Under the tail of a robotic mower, a hatch closes the battery compartment. Rain and a garden hose reach it from below, so the joint needs a seal.

- The opening in the chassis is 69 × 88 mm with 11 mm corners; its centre is the datum.
- Both faces are flat. When the hatch screws are tight, hard collars leave a gap of 1.0 mm.
- The four collars are 7.5 mm across. They stand 35.5 mm forward at ±51 mm, and 35.5 mm aft at ±55 mm.
- The seal must stay with the hatch when a repairer takes it off, and seal again afterwards.
- The battery passes through the opening.

Flat faces and a fixed gap suit a plain ring of closed-cell EPDM foam. It soaks up no water and needs only a steel-rule die. An adhesive back keeps it on the hatch.

At 1.6 mm thick it is squeezed to 1.0 mm, by 37.5 per cent. That takes up some warp in the mouldings, and the collars prevent the screws from crushing it further.

The inner edge follows the 69 × 88 mm opening, so no foam hangs in the battery's way. The ring is 5.5 mm wide, which makes the outside 80 × 99 mm with 16.5 mm corners. The rounded corners pass inside the screw collars, with about 1.4 mm to spare at the front pair. No screw therefore has to pierce the seal.

The model, in build123d:

```python
"""Hatch gasket. The origin lies 67.5 mm forward of the opening's centre; +x runs aft."""

from build123d import *

WALL = 3.0
HATCH_GASKET_T = 1.6
GASKET_W = 5.5
HATCH = (30, 105, -47, 47)
HATCH_R = 14
ADD = Mode.ADD
CUT = Mode.SUBTRACT

with BuildPart() as gasket:
    with BuildSketch(), Locations(((HATCH[0] + HATCH[1]) / 2, 0)):
        for grow, mode in ((GASKET_W - WALL, ADD), (-WALL, CUT)):
            RectangleRounded(HATCH[1] - HATCH[0] + 2 * grow, HATCH[3] - HATCH[2] + 2 * grow, HATCH_R + grow, mode=mode)
    extrude(amount=HATCH_GASKET_T)

result = gasket.part
```
